Please design the lever through which an air cylinder turns a door shaft: 400 a year, in room air, half a million cycles each per year. From the shaft axis, in mm:
- Shaft: 14, with flats 5.55 from the axis facing up and rearward, 48 long. Tapped 10-32 at 16 each side of the middle, leaning 20° rearward from up.
- Pin: 21.35 forward, 36.45 up, in a flanged bush with 7.94 body, 9.5 long overall. The fork around it is 11.4 wide inside and 13 thick; its bottom lies 7.6 from the pin, toward the cylinder.
- Thrust washers, 20 outside, face each other 47.6 apart; float 1 at most.
- It swings 28.5° forward over a ledge with its edge at 26 forward, 11.5 up. A wall stands 14 behind the axis.

The pin pushes with 500 N and pulls with 375 N, square to the lever at the forward end.

The two flats set the angle, so the hub gets a matching right-angled seat and drops on from above. Screws along the 20° lean pull it against both flats. At full push they hold 500 N × 36.5 mm over 5.4 mm = 3.4 kN, 1.7 kN each.

A saddle 47.2 mm wide runs between the thrust washers and leaves 0.4 mm of float.

The tongue is 9.5 mm thick; with the bush's 0.8 mm flange it has 1.1 mm of side play in the fork. Where it leaves the hub it is 9.9 mm deep and sees 500 N × 22 mm, about 70 MPa, reversing at every cycle. That is why I choose 7075-T6 over 6061 and put a 3.2 mm radius in the front corner. The eye keeps at least 2.4 mm around the bush. Swung forward, the tongue passes 2.3 mm above the ledge.

At this quantity it is milled from bar, with the eye reamed parallel to the seat.

The part in CadQuery (millimetres):

```python
"""Crank."""

from math import cos, radians, sin
import cadquery as cq

NO10_CLEAR = 5.4
HOUSING_H = 37
POCKET_W = 51.6
SHAFT_Z = 14.5
SQUARE = 11.1
BEARING_X = POCKET_W / 2 + 0.5
BEARING_FLANGE_T = 1.5
THRUST_T = 1
PIVOT_Y = 18.5
PIVOT_H = 90.5
BAR_SEAT = 2.5
TILT = 27.5
ROD_END = 66.2
PIN_AT = 17.6
EYE_D = 7.94
TONGUE_W, HUB_W, SHAFT_END_PLAY = 9.5, 44.5, 0.4
SADDLE_W = 2 * (BEARING_X - BEARING_FLANGE_T - THRUST_T) - SHAFT_END_PLAY
HUB_FRONT = [(-7, SQUARE / 2), (-8.1, 14), (-7.3, 17.8), (0, 23.4)]
HUB_REAR = [(5, 21), (11.5, 8), (11, -4.5)]
SADDLE_FRONT, SADDLE_TOP = 1, (6, 12.5)
CRANK_SCREW_X, CRANK_SCREW_LEAN, SCREW_FACE, SPOT_D = 16, 20, 14.3, 9
EYE_FACETS = [(-7, -2.9), (-7, 0), (-6.5, 2.8), (-5.6, 4.2), (-1.3, 7.2), (4.3, 5.3)]  # from the pin
CHIN_R = 5
NAPE, NAPE_R = (9.6, -3.2), 8  # from the pin: room for the clevis
TONGUE_ROOT_R = 3.2
PIVOT_AT = (PIVOT_Y, HOUSING_H + PIVOT_H)
REACH = BAR_SEAT + ROD_END + PIN_AT
ROD_WAY = (0, -sin(radians(TILT)), -cos(radians(TILT)))
PIN_Y, PIN_Z = PIVOT_AT[0] + REACH * ROD_WAY[1], PIVOT_AT[1] + REACH * ROD_WAY[2]
EYE_AT = (PIN_Y, PIN_Z - SHAFT_Z)
SIDES = (-1, 1)
CRANK_SCREWS = [(side * CRANK_SCREW_X, 0) for side in SIDES]
SCREW_WAY = (0, sin(radians(CRANK_SCREW_LEAN)), cos(radians(CRANK_SCREW_LEAN)))

half = SQUARE / 2
seat = [(half, HUB_REAR[2][1]), (half, half)]  # the screws draw it on two flats of the shaft
eye = [(EYE_AT[0] + y, EYE_AT[1] + z) for y, z in [*EYE_FACETS, NAPE]]

hub = cq.Workplane("YZ").polyline([*HUB_FRONT, *HUB_REAR, *seat]).close().extrude(HUB_W / 2, both=True)

# the saddle runs between the thrust washers
saddle = (
    cq.Workplane("YZ")
    .polyline([(SADDLE_FRONT, half), (SADDLE_FRONT, SADDLE_TOP[1]), SADDLE_TOP, *HUB_REAR[1:], *seat])
    .close()
    .extrude(SADDLE_W / 2, both=True)
)

profile = cq.Sketch().polygon([*HUB_FRONT[1:3], *eye, HUB_REAR[0], HUB_FRONT[1]])
for at, radius in ((HUB_FRONT[2], TONGUE_ROOT_R), (eye[0], CHIN_R), (eye[-1], NAPE_R)):
    profile = profile.vertices(cq.selectors.NearestToPointSelector((*at, 0))).fillet(radius).reset()
tongue = cq.Workplane("YZ").placeSketch(profile).extrude(TONGUE_W / 2, both=True)

pin_hole = cq.Workplane("YZ").pushPoints([EYE_AT]).circle(EYE_D / 2).extrude(TONGUE_W, both=True)

screw_plane = cq.Workplane(cq.Plane(origin=(0, 0, 0), xDir=(1, 0, 0), normal=SCREW_WAY))
screw_holes = screw_plane.pushPoints(CRANK_SCREWS).circle(NO10_CLEAR / 2).extrude(2 * SCREW_FACE)
spots = (
    screw_plane.workplane(offset=SCREW_FACE)
    .pushPoints(CRANK_SCREWS)
    .circle(SPOT_D / 2)
    .extrude(SCREW_FACE)
)

result = hub.union(saddle).union(tongue).cut(pin_hole).cut(screw_holes).cut(spots)
```
